- Holds 20 ml of gel medium in a throwaway laboratory dish, watched through the floor. The central 70 mm must be clear.
- Size: 85 to 91 mm outside, 13 to 20 mm high, 8 g at most. Material is the main cost.
- Above: a loose lid with a 90 mm mouth, which must be 1 to 3 mm wider than this part. It narrows to 89.1 mm at the rim and hangs 6.6 mm below it. Three radial ribs, 0.5 mm wide and 120° apart, rest on the rim; they span radii 41.6 to 44.5 mm.
- Below: a bench, or another lid's flat top with a raised edge 0.5 mm high, inner radius 43.65 mm, and one nub reaching in to 43.4 mm. Sliding: 2 mm at most. No sticking when wet.
- Loads: 6.5 N down through the ribs; 10 N pinch.
- -40 to +65 °C, water, ethanol wipes, one radiation dose.
- 20 million a year.

Clear, cheap and radiation-proof points to medical crystal polystyrene, injection moulded. The floor is 0.7 mm thick, the wall 0.7 to 0.8 mm, and the part weighs about 7 g.

The rim is 87.3 mm across, 2.7 mm under the lid's mouth, which leaves 0.9 mm a side when shut. Its flat is 0.5 mm wide, so three ribs press on 0.73 mm² with 9 MPa. Height stays near the minimum, 13.2 mm, to save plastic; fingertips get only 6.6 mm below the lid.

A ring under the floor, 0.7 mm high, stands inside the lower lid's raised edge and clears it by 0.2 mm in height. It slides 1.25 mm to the nub, or about 1.5 mm to the edge. Two opposite gaps let air in, to help wet dishes part.

One gap holds the 1 mm gate pip, outside the view and 0.1 mm short of the ring's crest. The wall has 2° of draft inside, and a 0.1 mm step outside that opens toward the rim.

CAD program (FreeCAD, mm):

```python
"""Base."""

import FreeCAD as App
import Part
from FreeCAD import Vector
from math import radians, tan

WALL = 0.7  # floor and side wall
CORNER_R = 0.3  # inside corner
EDGE_R = 0.5  # outside corner
RIM_R = 0.2  # the rim's outer edge, which gloves, sealing film and the lid meet
CREST_R = 0.2  # ring
ROOT_R = 0.2  # step and ring
STEP = 0.1  # fine line round the wall, made as a step outside
GAP_ANGLE = 20  # two opposite air gaps in the ring
GATE_D = 1  # face of the pip in one of the gaps, where the hot runner's valve gate feeds the piece
PIP_SHORT = 0.1
RIDGE_DRAFT = 10  # ring and pip
BASE_D = 87.3
BASE_H = 12.5  # without the ring
BASE_DRAFT = 2
BASE_STEP_Z = 3
RING_D = 83.6
RING_W = 1
RING_H = 0.7  # under the floor
BASE_PIP_AT = 41.3

ORIGIN = Vector(0, 0, 0)
UP = Vector(0, 0, 1)
DOWN = Vector(0, 0, -1)


def section(*points):
    """A face in the XZ plane."""
    corners = [Vector(x, 0, z) for x, z in points]
    return Part.Face(Part.makePolygon(corners + corners[:1]))


def cup(diameter, height, draft, step_z):
    """A flat floor on z = 0 and a flared wall with a plain rim, rounded outside."""
    def bore(z):
        return diameter / 2 - WALL - (height - z) * tan(radians(draft))

    part = section((0, 0), (bore(0) + WALL, 0), (bore(step_z) + WALL, step_z), (bore(step_z) + WALL + STEP, step_z + STEP),
                   (diameter / 2, height), (bore(height), height), (bore(WALL), WALL), (0, WALL)).revolve(ORIGIN, UP, 360)
    for x, z, radius in ((diameter / 2, height, RIM_R), (bore(step_z) + WALL, step_z, ROOT_R),
                         (bore(WALL), WALL, CORNER_R), (bore(0) + WALL, 0, EDGE_R)):
        corner = Vector(x, 0, z)
        edges = [e for e in part.Edges if len(e.Vertexes) == 1 and e.Vertexes[0].Point.isEqual(corner, 1e-4)]
        part = part.makeFillet(radius, edges)
    return part


blank = cup(BASE_D, BASE_H, BASE_DRAFT, BASE_STEP_Z)
diameter = RING_D
width = RING_W
height = RING_H
pip_at = BASE_PIP_AT

# Half of the ring: an arc with round ends, narrower at the crest
middle = diameter / 2
root = width / 2
crest = root - height * tan(radians(RIDGE_DRAFT))
sweep = 180 - GAP_ANGLE
arc = section((middle - root, 0), (middle + root, 0), (middle + crest, -height), (middle - crest, -height)).revolve(ORIGIN, UP, sweep)
half = section((middle, 0), (middle + root, 0), (middle + crest, -height), (middle, -height))
first_end = half.revolve(Vector(middle, 0, 0), DOWN, 180)
last_end = half.revolve(Vector(middle, 0, 0), UP, 180).rotated(ORIGIN, UP, sweep)
ridge = arc.multiFuse([first_end, last_end]).removeSplitter().rotated(ORIGIN, UP, GAP_ANGLE / 2)

part = blank.multiFuse([ridge, ridge.rotated(ORIGIN, UP, 180)]).removeSplitter()
part = part.makeFillet(CREST_R, [e for e in part.Edges if abs(e.CenterOfMass.z + height) < 1e-4])
# On the underside, only the floor's outer edge is a full circle
part = part.makeFillet(ROOT_R, [e for e in part.Edges if abs(e.CenterOfMass.z) < 1e-4 and len(e.Vertexes) == 2])

pip_h = height - PIP_SHORT
pip = Part.makeCone(GATE_D / 2, GATE_D / 2 + pip_h * tan(radians(RIDGE_DRAFT)), pip_h, Vector(pip_at, 0, -pip_h))

result = part.fuse(pip).removeSplitter()
Part.show(result)
```
